A humanoid's leg hangs from the pelvis by its hip roll drive, and this bracket joins the two; it must hold 324 N m about the roll axis and 880 N upward. Taking the roll axis at the drive's flange as zero, the drive has a 112 mm flange, a 91.96 mm nose reaching 8 mm forward, and eight M4 screws on a 104 mm circle, the first 22.5° from vertical, whose 4 mm high heads bear 3.5 mm forward of the flange. The pelvis plate's underside lies 66 mm above the axis; 4 mm forward of the flange it has four M4 screws of class 12.9 at ±11 and ±39 mm, reaching 9 mm down, and two 4.03 mm dowel holes at ±30 mm. The moving hip starts 9 mm forward of the flange, a fixed crossbeam 8.5 mm forward. The hip's front end turns in a second bearing, 142 mm forward of the flange in a hanger fixed to the pelvis, which keeps the leg's load, 75 mm forward, from tipping the bracket; 200 brackets are needed a year.

Only 8.5 mm is free in front of the flange, so the bracket is a flat plate 8 mm thick, milled from 7075. A 92 mm bore centres the drive's nose. The ring round it is 118 mm across, which leaves 13 mm of width for the screws. Their counterbores are 4.5 mm deep, so the heads lie 0.5 mm under the face and the moving hip passes them.

Above the ring the plate runs up as a broad trapezoid, 92 mm wide where it meets the pelvis. The four M4 threads enter its top edge, with 2 mm of metal on each side. If the two outer ones took the whole torque, each would see 324 / 0.078 = 4.2 kN, or about 480 MPa on an M4's stress area, which class 12.9 holds. Two 4 mm dowels pressed into the same edge locate the leg and carry shear.

The model, in build123d:

```python
"""Roll bracket. The origin lies on the roll axis, 75 mm forward of the drive's flange; forward is -Y, up is +Z."""

import math
from dataclasses import dataclass, replace
from build123d import *

def both(half):
    """The corners of a symmetric outline, from those of its one half."""
    return [*half, *((-c[0], *c[1:]) for c in reversed(half) if c[0])]


METRIC = {2.5: (0.45, 2.9, 4.5, 5.2, 2), 3: (0.5, 3.4, 5.5, 6.2, 2.5), 4: (0.7, 4.5, 7, 7.8, 3), 5: (0.8, 5.5, 8.5, 9.5, 4), 6: (1, 6.6, 10, 11, 5)}
BEARINGS = {6801: (12, 21, 5), 6804: (20, 32, 7), 6805: (25, 37, 7), 6901: (12, 24, 6), 5903: (17, 30, 18)}
REAMING_STOCK, DOWEL_SPARE, DOWEL_PLAY = 0.3, 2.5, 0.03


@dataclass(frozen=True)
class Series:
    """What the drives of one length share. Levels are depths under the flange's seat."""
    name: str
    electrics: str
    plate: float
    flange: float
    gear: float
    stack: float
    end_turns: tuple
    web: float
    bearing: int
    hub: float
    tube: float
    cable_bore: float
    spigot: float
    board: float
    board_circle: tuple
    board_screw: tuple
    case_screw: tuple
    headroom: float
    notch: float
    latches: tuple
    plug: tuple
    latch: tuple
    code_disc: float
    code_track: float
    ring_high: float
    head_at: float
    cap_wall: float
    socket_peg: tuple
    leads: tuple
    lead_holes: tuple
    lead_way: float

    face = property(lambda s: s.plate + 1)
    iron = property(lambda s: s.gear + END_GAP + s.end_turns[0])
    bulkhead = property(lambda s: s.iron + s.stack + s.end_turns[1] + END_GAP)
    back = property(lambda s: round(s.bulkhead + s.web, 1))
    boss = property(lambda s: s.back - 1 - BEARINGS[s.bearing][2])
    posts = property(lambda s: s.back + 3.5)
    lid = property(lambda s: s.posts + BOARD + s.headroom)
    length = property(lambda s: s.lid + s.cap_wall)
    shaft = property(lambda s: BEARINGS[s.bearing][0])
    code_face = property(lambda s: s.posts - RISER[2] - HEAD_CHIP - READING_GAP)
    socket_y = property(lambda s: sum(s.socket_peg[1:]) / len(s.socket_peg[1:]))
    boot_front = property(lambda s: s.socket_peg[0] + s.plug[2] + BOOT_SKIN)


@dataclass(frozen=True)
class Drive:
    """One diameter of drive. Torques are at the output, in N m, after a loss of 12 to 16% in the gears; the driver limits the peak to what the flanges hold.
    amps: the motor's current at its rated torque."""
    series: Series
    outside: float
    stator: float
    air_gap: float
    nose: float
    output: float
    output_circle: float
    output_screw: tuple
    case_count: int
    cap_edge: float
    ratio: int
    rated: float
    peak: float
    speed: float
    amps: float


BOARD = 1.6
RISER, HEAD_CHIP, READING_GAP = (6.8, 5.6, 0.8), 0.9, 0.4  # the board that lifts an iC-MU, a DFN16 5 x 5, to its working gap over the code disc
BOOT_SKIN = 1
END_GAP = 0.3
LARGE = Series("large", "large", plate=8, flange=4, gear=24, stack=16, end_turns=(3.4, 5), web=2, bearing=6804, hub=40, tube=14, cable_bore=12, spigot=20,
               board=85, board_circle=(6, 70, 0), board_screw=(3, 16), case_screw=(4, 16), headroom=12.4, notch=56, latches=(31, (9.4, 21.4), (-21.4, -9.4)),
               plug=(22.2, 10, 17.6), latch=(8, 13.9),  # Mini-Fit 2 x 5: width, height and reach past the pegs; its latch's width and height
               code_disc=34, code_track=13.5, ring_high=1.7, head_at=90, cap_wall=2.5, socket_peg=(31, 7, 23.8), leads=(36.5, 150), lead_holes=(3.3, 1.7), lead_way=10)
D112 = Drive(LARGE, 112, stator=96, air_gap=68, nose=92, output=76, output_circle=60, output_screw=(6, 6, 10), case_count=8, cap_edge=6,
             ratio=50, rated=97, peak=324, speed=300, amps=13)
PELVIS_Z = 66
ROLL_SEAT_Y = 75
PLANES = {"x": Plane.YZ, "y": Plane.XZ, "z": Plane.XY}
X, Y, Z = Vector(1, 0, 0), Vector(0, 1, 0), Vector(0, 0, 1)
BELOW = (Align.CENTER, Align.CENTER, Align.MAX)


def sin(angle):
    return math.sin(math.radians(angle))


def cos(angle):
    return math.cos(math.radians(angle))


def polar(radius, angle, about=(0, 0)):
    return about[0] + radius * cos(angle), about[1] + radius * sin(angle)


def circle_of(count, diameter, start=0, about=(0, 0)):
    return [polar(diameter / 2, start + 360 * k / count, about) for k in range(count)]


def grid(us, vs):
    return [(u, v) for u in us for v in vs]


def frame(origin, z, x=None):
    return Location(Plane(origin=origin, x_dir=x or (Y if abs(z.X) > 0.9 else X), z_dir=z))


def outline(corners):
    """A closed sketch through corners (u, v) or (u, v, radius). Radii that would run into each other share the side between them."""
    points, turns, count = [Vector(c[0], c[1]) for c in corners], [], len(corners)

    def wanted(k):
        before, here, after = (points[j % count] for j in (k - 1, k, k + 1))
        return sum(corners[k % count][2:]) / math.tan(math.radians((before - here).get_angle(after - here)) / 2)

    for k, corner in enumerate(corners):
        here = points[k]
        if len(corner) < 3:
            turns.append((here,))
            continue
        back, on = (points[k - 1] - here).normalized(), (points[(k + 1) % len(points)] - here).normalized()
        half = math.acos(back.dot(on)) / 2
        reach = wanted(k) * min(1, *((math.dist(corner[:2], corners[j % count][:2]) - 0.05) / (wanted(k) + wanted(j)) for j in (k - 1, k + 1)))
        turns.append((here + back * reach, here + (back + on).normalized() * reach * math.tan(half) * (1 / math.sin(half) - 1), here + on * reach))
    with BuildSketch(mode=Mode.PRIVATE) as sketch:
        with BuildLine():
            for k, turn in enumerate(turns):
                Line(turns[k - 1][-1], turn[0])
                if len(turn) == 3:
                    ThreePointArc(*turn)
        make_face()
    return sketch.sketch


def discs(diameter, *centres):
    with BuildSketch(mode=Mode.PRIVATE) as sketch:
        with Locations(*(centres or [(0, 0)])):
            Circle(diameter / 2)
    return sketch.sketch


def pad(axis, a, b, sketch, mode=Mode.ADD):
    """Extrudes a sketch from a to b along an axis. Its u, v are y, z across x; x, z across y; x, y across z."""
    plane = PLANES[axis].offset(-max(a, b) if axis == "y" else min(a, b))
    return extrude(plane * sketch, amount=abs(b - a), dir=plane.z_dir, mode=mode)


def holes(places, diameter, top, bottom):
    with Locations(*(place * Pos(0, 0, top) for place in places)):
        Cylinder(diameter / 2, top - bottom, align=BELOW, mode=Mode.SUBTRACT)


@dataclass(frozen=True)
class Screws:
    """A set of like screws: where their heads bear, thread, length, and the grip up to the tapped piece."""
    places: tuple
    d: float
    length: float
    grip: float
    kind: str = "Screw"

    def at(self, place):
        return replace(self, places=tuple(place * p for p in self.places))

    def clear(self, sunk=0):
        _, hole, _, counterbore, _ = METRIC[round(self.d) if self.kind == "Tapping screw" else self.d]
        holes(self.places, hole, 0, -self.grip)
        if sunk:
            holes(self.places, counterbore, sunk, 0)

    def tap(self, through=0):
        if self.kind == "Tapping screw":
            return holes(self.places, 0.8 * self.d, -self.grip, -self.length - 1)
        pitch = METRIC[self.d][0]
        end = self.grip + through if through else self.length + 2 * pitch
        holes(self.places, self.d, -self.grip, -end)
        if not through:
            holes(self.places, self.d - pitch, -end, -end - 2 * pitch)


def screws(way, level, points, d, length, grip, kind="Screw"):
    """Screws whose heads look toward way and bear at level along that axis."""
    k = [abs(c) for c in way].index(1)
    return Screws(tuple(frame((*p[:k], level, *p[k:]), way) for p in points), d, length, grip, kind)


@dataclass(frozen=True)
class Dowels:
    """A set of like dowel pins: where they leave the piece that they are pressed into, their size, and how far they stand out."""
    places: tuple
    d: float
    length: float
    proud: float

    slip = property(lambda pins: round(pins.d + DOWEL_PLAY, 2))  # the hole in the piece that slides onto them

    def at(self, place):
        return replace(self, places=tuple(place * p for p in self.places))

    def ream(self, slip=False):
        size = self.slip if slip else self.d
        for d, spare in ((size, DOWEL_SPARE), (size - REAMING_STOCK, 2 * DOWEL_SPARE)):
            holes(self.places, d, self.proud + spare, self.proud - self.length - spare)


def dowels(way, level, points, d, length, proud):
    return Dowels(screws(way, level, points, d, length, 0).places, d, length, proud)


def case_screws(drive, place=Location()):
    s = drive.series
    level = s.plate - s.case_screw[0] - 0.5
    points = circle_of(drive.case_count, (drive.outside + drive.stator) / 2, 180 / drive.case_count)
    return screws(Z, level, points, *s.case_screw, level + s.flange).at(place)


def case_seat(drive, place):
    """The pilot bore and counterbored holes in the link that carries a drive."""
    holes([place], drive.nose, drive.series.plate, 0)
    case_screws(drive, place).clear(sunk=drive.series.case_screw[0] + 0.5)


ROLL_DRIVE = frame((0, ROLL_SEAT_Y, 0), -Y, Z)
BRACKET_SCREWS = screws(Z, PELVIS_Z + 5, grid((-39, -11, 11, 39), [ROLL_SEAT_Y - 4]), 4, 14, 5)
BRACKET_DOWELS = dowels(Z, PELVIS_Z, grid((-30, 30), [ROLL_SEAT_Y - 4]), 4, 16, 8)

with BuildPart() as part:
    pad("y", ROLL_SEAT_Y - LARGE.plate, ROLL_SEAT_Y, discs(118) + outline(both([(54, 22), (46, PELVIS_Z)])))
    case_seat(D112, ROLL_DRIVE)
    BRACKET_SCREWS.tap()
    BRACKET_DOWELS.ream()

result = part.part
```
